A wheeled robot carries its wheels on swinging arms beside a welded steel tray. This part runs along the tray's side, holds the outer ends of two arm pivots and stops the arms' swing.

Datum: x from the robot's mid-plane, z from the pivot axis, y from the middle between the pivots.

- Tray wall: outer face at x 170.
- Pivot pins: 12 mm, at y ±85. Each arm's pivot barrel is 56.2 mm long and needs 0.4 mm of play at each end.
- Arms: 40 mm high, centred on x 209, swinging ±7°.
- Rubber buffers: 25 mm across, 20 mm high, M6 stud, above and below each arm, 80 mm beyond its pivot. At 7° the arm squeezes them by 5 mm.
- Worst loads: 1.2 kN on a buffer together with 1.2 kN on the pin.
- Beyond y ±200 the arms widen toward the wheels.
- Wet, gritty surroundings.
- 200 a year.

The part must close round the arm on three sides and join the tray, so it is a channel folded from 3 mm S235 and welded on by its flange edges. Laser cutting and two bends need no tooling.

The barrel and its play put the web's inner face at 170 + 56.2 + 0.8 = x 227. The buffers set the height: 80 × tan 7° + 20 / cos 7° + 20 − 5 = 45 mm from the pivot axis to each flange.

A buffer's 1.2 kN lands 18 mm from the web and bends the flange there by about 10 N m. Spread over 45 mm of length that is 150 MPa, below the steel's 235.

The channel is 364 mm long. It runs 17 mm past the buffer holes and ends 18 mm short of where the arms widen. The 6.6 mm buffer holes lie alike in both flanges and at both ends, so one part fits either side. The pin holes reach their 12 mm only after welding, reamed in line with the tray's seats.

CAD program (build123d, mm):

```python
"""Sill."""

import math
from build123d import *

PIVOT_Y, ARM_X, ARM_T, ARM_W, ARM_SWING = 85, 204, 10, 40, 7
PIVOT_PIN = (12, 70)
SILL_W = 60
BUFFER_H = 20
BUFFER_LEVER = 80
BUFFER_SQUEEZE = 5  # the arm meets the rubber at 3 degrees; at the end of its swing, rubber and spring bear three times the wheel's load
SILL_HALF = round(BUFFER_LEVER * math.tan(math.radians(ARM_SWING)) + ARM_W / 2 / math.cos(math.radians(ARM_SWING)) + BUFFER_H - BUFFER_SQUEEZE)
PLATE = 3
CLEAR = {3: 3.4, 4: 4.5, 5: 5.5, 6: 6.6, 8: 9, 10: 10.5}
TRAY_X = 170
SILL_X = TRAY_X + SILL_W
SILL_Y = 182
UP = (0, 0, 1)
UNDER = (Align.CENTER, Align.CENTER, Align.MAX)
BOTH = (-1, 1)


def facing(at, way, x=None):
    """A place at a point, with its z along way."""
    return Location(Plane(at, x_dir=x, z_dir=way))


def holes(places, d, depth):
    with Locations(*places):
        Cylinder(d / 2, depth, align=UNDER, mode=Mode.SUBTRACT)


def folded(plane, t, *middle):
    """The section of a sheet that is folded along the given middle line, with an inside radius of one thickness."""
    with BuildSketch(plane) as section:
        with BuildLine():
            FilletPolyline(*middle, radius=1.5 * t)
        trace(line_width=t)
    return section.sketch


def sideways(sx, x, y, z):
    """A place that looks to the left (-1) or right (1), with its x up."""
    return facing((sx * x, y, z), (sx, 0, 0), UP)


x, z = SILL_X - PLATE / 2, SILL_HALF + PLATE / 2
with BuildPart() as sill:
    extrude(folded(Plane.XZ, PLATE, (TRAY_X, -z), (x, -z), (x, z), (TRAY_X, z)), SILL_Y, both=True)
    holes([sideways(1, SILL_X, sy * PIVOT_Y, 0) for sy in BOTH], PIVOT_PIN[0], PLATE)
    holes([Pos(ARM_X + ARM_T / 2, sy * (PIVOT_Y + BUFFER_LEVER), 2 * z) for sy in BOTH], CLEAR[6], 4 * z)

result = sill.part
```
